The folding handle of a 320 kg floor grinder swings on a fixed 16 mm axle between two plates whose inner faces are 104 mm apart. We need the piece at the foot of the handle that carries its two flanged bronze bushes, 20 mm outside and 15 mm long under a 1.5 mm flange. The handle is a box section, 100 mm wide and 40 mm deep, welded on across the axle, and a stop bar is welded on below. When two people tip the machine back by the handle, the bushes take about 8 kN together. 300 a year, painted, outdoors.

The handle's box section has to be welded on, so I use S235 and turn a plain cylinder from it. Its diameter is 40 mm, the same as the handle's depth, so the two run into each other flush and the weld follows a simple saddle.

It is 100 mm long. With a 1.5 mm bush flange at each end that makes 103 mm between plates 104 mm apart, so the handle swings freely without rattling sideways.

The 20 mm bore goes straight through and takes a bush at each end. It leaves a 10 mm wall, stiff enough to keep the bushes round under 4 kN each. Welding on the handle and the stop bar will still pull the bore, so it is reamed through after welding, and both bushes then sit in line.

The model, in FreeCAD:

```python
"""Hinge boss."""

import FreeCAD as App
import Part
from FreeCAD import Vector

COLUMN_D = 40
BORE_D = 20  # reamed for its bushes after welding
LOW, HIGH = -50, 50
EDGE = 0.5  # chamfer

outside = Part.makeCylinder(COLUMN_D / 2, HIGH - LOW, Vector(0, 0, LOW))
inside = Part.makeCylinder(BORE_D / 2, HIGH - LOW, Vector(0, 0, LOW))
piece = outside.cut(inside)

# both rims at each end
rims = [e for e in piece.Edges if isinstance(e.Curve, Part.Circle)]
result = piece.makeChamfer(EDGE, rims)
Part.show(result)
```
